All cables of a small underwater vehicle enter its dry housing through this one cover. It closes a flange of 126 mm diameter with an 80 mm opening, six M3 threads on a 114 mm circle and a face O-ring between 92 and 97 mm. It must take twelve M10 x 1 fittings with 16 mm hexagons and face O-rings of 14.6 mm outside diameter, and one M16 x 1.5 cable entry with a 22 mm hexagon. All thirteen have threads 9 mm long. Ten of the M10 fittings are sockets whose 15 mm plugs are screwed on by hand; the tether's plug comes off at every dive. The other two are a depth sensor and a vent. Outside pressure is 1.5 MPa. 100 a year.

Thirteen entries inside a 92 mm face seal leave little choice: what is unplugged goes to the outside. Ten M10 threads stand on a 76 mm circle. Nine are 32 degrees apart, 21 mm between centres, so a 16 mm socket spanner passes between the heads. The tenth, for the tether, stands alone at the top with 52 degrees to each neighbour, which leaves 18 mm between plugs for fingers. Depth sensor, vent and the M16 entry, which stay put, sit inside the ring.

The disc is 10 mm thick. Resting on the edge of the 80 mm opening, a solid one would see 1.24 x 1.5 x (40/10)^2 = 30 MPa. Even three times that at the edge of a hole is well below the yield of 6061-T6. The same 10 mm gives the fittings full threads, and keeps their ends 1 mm short of the flange, which the outer holes overlap by 3 mm.

It is turned to 126 mm with flat faces for the seals, then drilled and tapped.

The part in CadQuery (millimetres):

```python
"""Rear cap."""

from math import cos, radians, sin
import cadquery as cq

CLEAR = {2.5: 2.9, 3: 3.4, 4: 4.5, 5: 5.5, 6: 6.6}
BREAK = 0.5  # chamfer on the rim's edges
PORT_D = 10
POWER_D = 16
FLANGE_D = 126
FLANGE_PCD = 114
CAP_T = 10
PORT_R, PORT_STEP, INNER_PORT = 38, 32, 11  # a 16 mm socket spanner passes between any two heads, and a finger all round the tether's plug


def polar(radius, count, start=0):
    turns = [radians(start + 360 * k / count) for k in range(count)]
    return [(radius * cos(t), radius * sin(t)) for t in turns]


FLANGE_BOLTS = polar(FLANGE_PCD / 2, 6, 30)
CAP_PORTS = [polar(PORT_R, 1, 270 + k * PORT_STEP)[0] for k in range(-4, 5)] + [(0, PORT_R), (INNER_PORT, INNER_PORT), (-INNER_PORT, INNER_PORT)]
CAP_POWER_PORT = (0, -INNER_PORT)

cap = cq.Workplane("XY").circle(FLANGE_D / 2).extrude(CAP_T).faces("|Z").edges().chamfer(BREAK)
for d, places in ((CLEAR[3], FLANGE_BOLTS), (PORT_D, CAP_PORTS), (POWER_D, [CAP_POWER_PORT])):
    cap = cap.faces(">Z").workplane(origin=(0, 0, CAP_T)).pushPoints(places).hole(d)

result = cap
```
